This is the housing between the arm's last two axes. Zero is where they cross; y runs along the bend axis, z along the twist axis, away from the tool.

It swings in a fork 80 mm wide. At y = −33 it is driven by a 50 mm hub with eight M4 threads on a 32 mm circle and a hole for a 4 mm locating pin. On the other side it holds a 52 × 7 mm bearing whose outer face is at y = 38; leads enter through this bearing.

At z = −39 it carries a reducer 76 mm square, with a 68 mm spigot 3 mm high and screw holes for M4 at ±31 mm. The reducer's motor, 40 mm square, stands inside and reaches z = 68. Its plugs reach back to x = −33, between z = 5 and 64, and must be reachable. A flat lid closes the top.

Peak torques are 57 N m in bending and 33 N m in twist. Quantity: 200 a year.

The reducer is 76 mm square, so the body is 76 mm square bar too, with 2 mm free on each side in the fork. It is 108 mm long, from z = −39 to 69, which leaves 1 mm above the motor.

I mill it from 6061. The seats for hub and bearing need a common axis and the reducer's face must be parallel to it, and a casting would need all these cuts anyway.

The inner room is 60 × 53 mm. That leaves 8 mm walls front and back, and 11.5 mm where the bend axis enters. The thicker sides are needed: the hub's seat is 5 mm deep and leaves 6.5 mm under the screws, and the bearing's seat leaves a 4.5 mm shoulder. A 48 mm opening behind the bearing passes the leads.

The plugs reach 3 mm into the back wall, so a 38 × 64 mm hatch is cut there. It also gives access for plugging. The locating pin's hole is reamed 0.03 mm under size, so the pin stays in the body.

CAD program (FreeCAD, mm):

```python
"""Wrist body."""

import math

import FreeCAD as App
import Part
from FreeCAD import Vector

X, Y, Z = Vector(1, 0, 0), Vector(0, 1, 0), Vector(0, 0, 1)
CLEAR = {3: 3.4, 4: 4.5, 5: 5.5, 6: 6.6, 8: 9, 10: 11, 12: 13.5, 16: 17.5}  # ISO 273, medium
LEAD_IN = 0.5  # chamfer at the mouth of every seat
TIGHT = 0.03
BEARING_TIGHT = 0.02  # comes off the thin bearing's seat, M7


def bolt_circle(centre, pcd, count, start=0):
    """Points on a circle about the Y axis, from +X towards -Z."""
    angles = [math.radians(start + 360 * k / count) for k in range(count)]
    return [centre + Vector(math.cos(a), 0, -math.sin(a)) * (pcd / 2) for a in angles]


def corners(half, z):
    return [Vector(half, half, z), Vector(-half, half, z), Vector(-half, -half, z), Vector(half, -half, z)]


def dowel_hole(d, centre, out, pcd, count, depth, under=0):
    """Clocks a link to its reducer: on the bolt circle, midway between the first two screws"""
    return ("ream", out, bolt_circle(centre, pcd, 1, 180 / count), d - under, depth)


def zero_hole(mouth, out):
    """Each axis has one on either side of its joint. A gauge with two pins enters both at the mastering angle: J1, J4 and J6 at 0, the others at 90 degrees."""
    return ("ream", out, [mouth], 4, 5)


J5_DOWEL = 4
J5_FLANGE = 8
J5_HUB = 50
J5_HUB_Z = 15
J5_HUB_PCD = 32
J6_SPIGOT = 68
J6_SPIGOT_H = 3
BELT_FLOOR = -56
J5_SEAT_Y = BELT_FLOOR + J5_FLANGE
BEARING_OD = 52
BEARING_W = 7
WRIST_W = 76
WRIST_R = 4
WRIST_BOTTOM = -39
WRIST_TOP = 69
WRIST_ROOM_L, WRIST_ROOM, WRIST_ROOM_R, WRIST_SCREW_AT = 60, 53, 10, 31
J5_HUB_Y = J5_SEAT_Y + J5_HUB_Z
HATCH_Y, HATCH_Z, HATCH_R = (-19, 19), (2, 66), 6  # in the wrist's back, over the J6 motor's sockets
HATCH_SCREWS = [(y, z) for y in (-24.5, 24.5) for z in (6, 52)]
# kind, out, at, d, depth
WRIST = {
    "J6 spigot seat": ("seat", -Z, [Vector(0, 0, WRIST_BOTTOM)], J6_SPIGOT, J6_SPIGOT_H + 0.5),
    "J6 threads": ("tap", -Z, corners(WRIST_SCREW_AT, WRIST_BOTTOM), 4, 12),
    "cap threads": ("tap", Z, corners(WRIST_SCREW_AT, WRIST_TOP), 3, 9),
    "J5 hub seat": ("seat", -Y, [Vector(0, -WRIST_W / 2, 0)], J5_HUB, WRIST_W / 2 + J5_HUB_Y),
    "J5 screw holes": ("drill", -Y, bolt_circle(Vector(0, J5_HUB_Y, 0), J5_HUB_PCD, 8), CLEAR[4], 7),
    "J5 dowel hole": dowel_hole(J5_DOWEL, Vector(0, J5_HUB_Y, 0), -Y, J5_HUB_PCD, 8, 8, TIGHT),
    "zero hole": zero_hole(Vector(WRIST_W / 2, 0, WRIST_BOTTOM + 8), X),  # for J5 and J6
    "hatch threads": ("tap", -X, [Vector(-WRIST_W / 2, y, z) for y, z in HATCH_SCREWS], 3, 6),
    "bearing seat": ("seat", Y, [Vector(0, WRIST_W / 2, 0)], BEARING_OD - BEARING_TIGHT, BEARING_W),
    "cable way": ("pocket", Y, [Vector(0, WRIST_W / 2 - BEARING_W, 0)], 48, 12)}


def machine(body, table):
    """Cuts the table's holes, pockets and seats out of the body."""
    for kind, out, at, d, depth in table.values():
        r = d / 2
        for p in at:
            body = body.cut(Part.makeCylinder(r, depth, p, -out))
            if kind == "seat":
                body = body.cut(Part.makeCone(r + LEAD_IN, r, LEAD_IN, p, -out))
    return body


def rounded_box(length, width, height, corner, r, axis):
    """A box with its four edges along axis rounded."""
    box = Part.makeBox(length, width, height, corner)
    edges = [e for e in box.Edges if e.tangentAt(e.FirstParameter).cross(axis).Length < 1e-6]
    return box.makeFillet(r, edges)


wrist = rounded_box(WRIST_W, WRIST_W, WRIST_TOP - WRIST_BOTTOM,
                    Vector(-WRIST_W / 2, -WRIST_W / 2, WRIST_BOTTOM), WRIST_R, Z)
room = rounded_box(WRIST_ROOM_L, WRIST_ROOM, WRIST_TOP - WRIST_BOTTOM + 2,
                   Vector(-WRIST_ROOM_L / 2, -WRIST_ROOM / 2, WRIST_BOTTOM - 1), WRIST_ROOM_R, Z)
# the hatch starts 1 mm outside the back and ends 1 mm inside the room
hatch = rounded_box((WRIST_W - WRIST_ROOM_L) / 2 + 2, HATCH_Y[1] - HATCH_Y[0], HATCH_Z[1] - HATCH_Z[0],
                    Vector(-WRIST_W / 2 - 1, HATCH_Y[0], HATCH_Z[0]), HATCH_R, X)
wrist = machine(wrist.cut(room).cut(hatch), WRIST)

result = wrist.removeSplitter()
Part.show(result)
```
